- White cover beside a delivery robot's doorway, on the right as one faces the door.
- Datum: robot's axis and the floor; bearings from the middle of the door.
- Backed by a black door frame as far up as z = 865, a cone of radius 210.1 at z = 628 and 208.5 at z = 865. No screw may show.
- Neighbours in the same skin, to be flush with: a shell below, ending at z = 628, and a side shell from bearing 78° on. Outer radius 213.7 at z = 628, 212 at z = 880.
- The doorway's edge in the frame is at x = 131 at z = 628, 137 at 715 and 141 at 800. Some black should stay visible beside it.
- The console above, of radius 208 to 207 at its foot, begins at z = 858 at bearing 44°, rising to 867 at 60° and 879 at 78°; up to 58° the frame ends 1 mm below it. Its joint with the frame should be hidden.
- It is touched at every loading and wiped daily. 1,500 are needed a year.

With a frame behind nearly all of it, this piece needs no ribs, lugs or screws. It is a plain curved skin of white ABS, 3.5 mm thick, glued on. That leaves 0.1 mm for the adhesive and brings the outside flush with the neighbours.

It spans less than 40° of the circle. Pulled square to its face, at bearing 60°, it comes out of a simple two-part mould. Straight edges stand 0.3 mm back from the middle of each seam, so the gaps are 0.6 mm.

Toward the doorway the edge climbs from bearing 41.6° at the sill to 44.6° at z = 800, 7 to 9 mm outside the frame's opening, which leaves a black border. Then it sweeps over to the side seam. It turns late, through 47° at z = 861 and 51° at z = 869: an edge that came to 51° at z = 861 would leave some 25 mm of the console's joint in sight, from 44° on. This one covers the joint from 47° on, and from 51° on it lies some 7 mm above the console's lower edge. The joint shows only across the black border, for some 11 mm.

That free edge is bevelled over 4 mm, down to a land of 1.2 mm, so that sleeves and cloths slide over it.

The model, in build123d:

```python
"""Right wing."""

import math
from functools import cache
from build123d import *

SHELL = 3.5  # wall of the white shells
SEAM = 0.6  # gap between two shells
WAIST_R, WAIST_Z = 214.5, 520
LEAN = 0.4  # degrees by which the jacket narrows above the waist
FLARE_R = 1650
SILL_Z = 628  # the level seam
SIDE_SEAM = 78  # bearing of the upright seams
LAND = 1.2  # what a bevel leaves of an edge
WING_EDGE = [(41, 605, 4), (41.6, 628, 4), (43.3, 715, 4), (44.6, 800, 4), (45.3, 838, 4), (47, 861, 4), (51, 869, 4), (59, 874, 4), (70, 881, 4), (84, 890, 4)]  # bearing, z, bevel; it turns late, to hide the console's joint
WING_PULL = 60


def tan(degrees):
    return math.tan(math.radians(degrees))


def polar(bearing, r, z=0):
    return Vector(r * math.sin(math.radians(bearing)), -r * math.cos(math.radians(bearing)), z)


def sector(start, end, z0, z1, r=400):
    with BuildPart() as wedge:
        with BuildSketch(Plane((0, 0, 0), x_dir=polar(start, 1), z_dir=polar(start - 90, 1))):
            Polygon((0, z0), (r, z0), (r, z1), (0, z1), align=None)
        revolve(axis=Axis.Z, revolution_arc=end - start)
    return wedge.part


def trimmed(solid, face):
    """The larger part of a solid that a face cuts in two."""
    return max(solid.solid().split(face, keep=Keep.ALL), key=lambda s: s.volume)


def curve(points):
    steps = [0]
    for a, b in zip(points, points[1:]):
        steps.append(steps[-1] + (b - a).length)
    return steps


def band(inner, outer, inward, outward):
    """The ruled face of a bevel from one row of points to another, run on by so many millimetres of radius both ways."""
    rails = [[], []]
    for a, b in zip(inner, outer):
        rise = math.hypot(b.X, b.Y) - math.hypot(a.X, a.Y)
        rails[0].append(a - (b - a) * (inward / rise))
        rails[1].append(b + (b - a) * (outward / rise))
    return Face.make_surface_from_curves(*(Edge.make_spline(rail, parameters=curve(inner)) for rail in rails))


def jacket_radius(z):
    below = max(WAIST_Z - z, 0)
    return WAIST_R + (WAIST_Z - z) * tan(LEAN) + FLARE_R - math.sqrt(FLARE_R**2 - below**2)


@cache
def jacket(inset=0):
    """The waisted white body, or that body less a wall."""
    waist, top = (WAIST_R - inset, WAIST_Z), 1000
    with BuildPart() as body:
        with BuildSketch(Plane.XZ):
            with BuildLine():
                flare = JernArc(waist, (tan(LEAN), -1), FLARE_R + inset, 14)
                Polyline(flare @ 1, (0, (flare @ 1).Y), (0, top), (waist[0] - (top - WAIST_Z) * tan(LEAN), top), waist)
            make_face()
        revolve(axis=Axis.Z)
    return body.part.rotate(Axis.Z, 90)


def collared(shell, rows, pull):
    """Cuts a shell's upper edge along rows of (bearing, z, width), and bevels it."""
    inner, outer = [], []
    for k, (bearing, z, width) in enumerate(rows):
        before, after = rows[max(k - 1, 0)], rows[min(k + 1, len(rows) - 1)]
        way = Vector(math.radians(after[0] - before[0]) * WAIST_R, after[1] - before[1]).normalized()
        inner.append(polar(bearing, jacket_radius(z) - SHELL + LAND, z))
        outer.append(polar(bearing + math.degrees(width * way.Y / WAIST_R), jacket_radius(z), z - width * way.X))
    edge = Edge.make_spline(inner, parameters=curve(inner))
    square = Face.extrude(edge.moved(Location(polar(pull, -9))), polar(pull, 18))
    return trimmed(trimmed(shell, band(inner, outer, 2.2, 1)), square)


@cache
def make_right_wing():
    with BuildPart() as wing:
        add(jacket())
        add(jacket(SHELL), mode=Mode.SUBTRACT)
        add(sector(36, SIDE_SEAM - math.degrees(SEAM / 2 / WAIST_R), SILL_Z + SEAM / 2, 900), mode=Mode.INTERSECT)
        add(collared(wing.part, WING_EDGE, WING_PULL), mode=Mode.REPLACE)
    return wing.part


result = make_right_wing()
```
